A servo motor's encoder needs a rigid, watertight cover that also holds the socket for its cable. Measure from the rear shield's back face and from the shaft's axis.

- Shield: a centring ring 3 mm high, 81.8 mm across at its foot and 81.2 mm at its top; four M4 threads on a 96 mm circle, 58° above and below the horizontal. A gasket keeps the cover 0.8 mm off the face.
- Encoder: 48 mm across, ending 33.5 mm back. Its lead leaves upward from a plug 26 mm above the axis, 24 mm back.
- Socket: 38 mm square flange facing up, centred 24 mm back, on a 0.8 mm gasket. Four M3 screws on a 30 mm square. Its body, 26 mm across, and pins reach 13 mm below the flange.
- Stay within 65 mm of the axis on every side and 60 mm of length.
- IP65, knocks in a workshop; 6,000 a year.

The socket, not the encoder, shapes this cover. I die-cast it in A380, since a hollow body with a pedestal, lugs and ribs comes out of one die, which pays at this volume.

- The round body tapers 7° from 88 mm to about 75 mm, with 3 mm walls, so it leaves the die easily. It ends 52 mm behind the shield.
- A pedestal 40 mm wide rises to 56 mm above the axis. The socket's pins then end at 43.8 mm, which leaves 17.8 mm above the encoder's plug for the lead to bend.
- The pedestal's top is milled flat for the gasket, and its hole is 27 mm for the 26 mm socket body. The roof is about 5 mm thick or more at the screws, enough for M3 threads.
- Four lugs, 5 mm thick, take the M4 screws outside the sealed bore.
- Ribs run along both sides; the wide one is cored to keep its wall even.

CAD program (build123d, mm):

```python
"""Encoder cover. z runs back along the shaft's axis from the motor's mounting face, so the rear shield's back face is at z = 161; y is up."""

import math
from build123d import *

FRAME = 130
AXIS_Z = FRAME / 2
SHIELD_END = 161
MOTOR_END = 213
DRAFT = 1.5
CORE_DRAFT = 3
ROOT_R = 0.8
GASKET_GAP = 0.8
COVER_AT = SHIELD_END + GASKET_GAP
COVER_D, COVER_WALL, COVER_DRAFT, COVER_EDGE = 88, 3, 7, 3
COVER_PCD, COVER_ANGLE, COVER_BOSS, COVER_SEAT, COVER_HOLE = 96, 58, 10, COVER_AT + 5, 4.5
COVER_RIBS, COVER_RIB_OUT, COVER_RIB_END = ((-17, 3), (-11, 3), (0, 12), (11, 3), (17, 3)), 45, 198  # middle and width of each
CHEEK_X, CHEEK_T, CHEEK_TOP = 30.6, 2.7, 47  # the fins beside the upper screws
PEDESTAL_TOP, PEDESTAL_ROOF, PEDESTAL_WALL, PEDESTAL_HOLE = 56, 5.7, 2.4, 27
SIGNAL_SOCKET_AT = 185
BLOCK_W = 40
PEDESTAL_END = SIGNAL_SOCKET_AT + BLOCK_W / 2
SOCKET_PITCH = 30


def polar(r, angle):
    return r * math.cos(math.radians(angle)), r * math.sin(math.radians(angle))


def square(pitch, x=0, y=0):
    return [(x + i * pitch / 2, y + j * pitch / 2) for i, j in ((1, 1), (-1, 1), (-1, -1), (1, -1))]


def slope(depth, angle):
    return abs(depth) * math.tan(math.radians(angle))


COVER_SCREWS = [polar(COVER_PCD / 2, a) for a in (COVER_ANGLE, 180 - COVER_ANGLE, 180 + COVER_ANGLE, -COVER_ANGLE)]
CUT, MIDDLE = Mode.SUBTRACT, [(0, 0)]


def outline(points, plane=Plane.XY):
    """A closed sketch through (a, b) or (a, b, corner radius)."""
    with BuildSketch(plane) as sketch:
        with BuildLine():
            Polyline(*[p[:2] for p in points], close=True)
        make_face()
        for a, b, radius in (p for p in points if len(p) == 3):
            fillet(sketch.vertices().sort_by_distance((a, b, 0))[0], radius)
    return sketch.sketch


def turned(points, mode=Mode.ADD):
    """Revolves a section of (radius, z) about z."""
    revolve(outline(points, Plane.XZ), Axis.Z, mode=mode)


def slab(x0, x1, y0, y1, z0, z1, mode=Mode.ADD):
    with Locations(((x0 + x1) / 2, (y0 + y1) / 2, (z0 + z1) / 2)):
        Box(abs(x1 - x0), abs(y1 - y0), abs(z1 - z0), mode=mode)


def along(axis, a, b, depth):
    """A place at (x, y) on "z", (x, z) on "y" or (y, z) on "x", with its own z along that axis."""
    return {"z": Location((a, b, depth)), "y": Location((a, depth, b), (-90, 0, 0)), "x": Location((depth, a, b), (0, 90, 0))}[axis]


def rods(d, start, end, at=MIDDLE, mode=Mode.ADD, axis="z"):
    with Locations(*[along(axis, a, b, (start + end) / 2) for a, b in at]):
        Cylinder(d / 2, abs(end - start), mode=mode)


def pegs(d, tip, root, at=MIDDLE, mode=Mode.ADD, axis="z", draft=CORE_DRAFT):
    """Drafted bosses or cored holes: d across at the tip, wider toward the root."""
    radii = (d / 2, d / 2 + slope(root - tip, draft))
    with Locations(*[along(axis, a, b, (tip + root) / 2) for a, b in at]):
        Cone(*(radii if tip < root else radii[::-1]), abs(root - tip), mode=mode)


def blend(radius=ROOT_R, above=-math.inf):
    """Rounds the roots of the last feature."""
    fillet(edges(Select.NEW).filter_by(lambda edge: edge.center().Z > above + 0.01), radius)


def cover_block(half, top, end, mode=Mode.ADD, start=COVER_AT):
    """A drafted block on the encoder cover's upper side, half wide and top high at its far end."""
    grow = slope(end - start, DRAFT)
    with BuildSketch(Plane.XY.offset(start)) as sketch:
        RectangleRounded(2 * (half + grow), top + grow, 1.5 + grow, align=(Align.CENTER, Align.MIN))
    with BuildPart() as block:
        extrude(sketch.sketch, end - start, taper=DRAFT)
        fillet(block.edges().group_by(Axis.Z)[-1], ROOT_R)
    add(block.part, mode=mode)


def pedestal_hollow():
    cover_block(BLOCK_W / 2 - PEDESTAL_WALL, PEDESTAL_TOP - PEDESTAL_ROOF, PEDESTAL_END - PEDESTAL_WALL, CUT)


def rib_hollow(wall, mode):  # cores out the wide rib on each side
    with BuildSketch(Plane.XY.offset(COVER_AT)) as sketch:
        RectangleRounded(2 * (COVER_RIB_OUT - wall), COVER_RIBS[2][1] - 2 * wall, 1.8)
    with BuildPart() as core:
        extrude(sketch.sketch, COVER_RIB_END - wall - COVER_AT, taper=DRAFT)
        fillet(core.edges().group_by(Axis.Z)[-1], 0.6)
    add(core.part, mode=mode)


def cover_casting():
    r, lean = COVER_D / 2, slope(MOTOR_END - COVER_AT, COVER_DRAFT)
    with BuildPart() as casting:
        turned([(0, COVER_AT), (r, COVER_AT), (r - lean, MOTOR_END, COVER_EDGE), (0, MOTOR_END)])
        cover_block(BLOCK_W / 2, PEDESTAL_TOP + 0.25, PEDESTAL_END)
        blend(1.2, COVER_AT)
        with BuildSketch(Plane.XY.offset(COVER_AT)):
            for y, width in COVER_RIBS:
                with Locations((0, y)):
                    Rectangle(2 * COVER_RIB_OUT, width)
        extrude(amount=COVER_RIB_END - COVER_AT, taper=1)
        blend(0.6, COVER_AT)
        with BuildSketch(Plane.XY.offset(COVER_AT)):
            with Locations((-CHEEK_X, CHEEK_TOP), (CHEEK_X, CHEEK_TOP)):
                Rectangle(CHEEK_T, CHEEK_TOP / 2, align=(Align.CENTER, Align.MAX))
        extrude(amount=COVER_RIB_END - COVER_AT, taper=1)
        blend(0.6, COVER_AT)
        with BuildSketch(Plane.XY.offset(COVER_AT)):
            for x, y in COVER_SCREWS:
                with Locations((x * 0.92, y * 0.92)):
                    SlotCenterToCenter(0.08 * COVER_PCD, COVER_BOSS + 2 * slope(COVER_SEAT - COVER_AT, DRAFT), rotation=math.degrees(math.atan2(y, x)))
            Rectangle(2 * CHEEK_X, COVER_SCREWS[0][1], align=(Align.CENTER, Align.MIN))
        extrude(amount=COVER_SEAT - COVER_AT, taper=DRAFT)
        turned([(0, COVER_AT), (r - COVER_WALL, COVER_AT), (r - COVER_WALL - lean, MOTOR_END - COVER_WALL, 1.5), (0, MOTOR_END - COVER_WALL)], CUT)
        pedestal_hollow()
        rib_hollow(PEDESTAL_WALL, CUT)
        pegs(PEDESTAL_HOLE - 2.5, PEDESTAL_TOP - 8, PEDESTAL_TOP + 2, [(0, SIGNAL_SOCKET_AT)], CUT, "y")
        pegs(COVER_HOLE, COVER_SEAT, COVER_AT, COVER_SCREWS, CUT)
    return casting.part


with BuildPart() as cover:
    add(cover_casting())
    slab(-BLOCK_W, BLOCK_W, PEDESTAL_TOP, AXIS_Z, COVER_AT, MOTOR_END, CUT)
    rods(PEDESTAL_HOLE, PEDESTAL_TOP - 8, PEDESTAL_TOP, [(0, SIGNAL_SOCKET_AT)], CUT, "y")
    rods(3, PEDESTAL_TOP - 8, PEDESTAL_TOP, square(SOCKET_PITCH, 0, SIGNAL_SOCKET_AT), CUT, "y")

result = cover.part
```
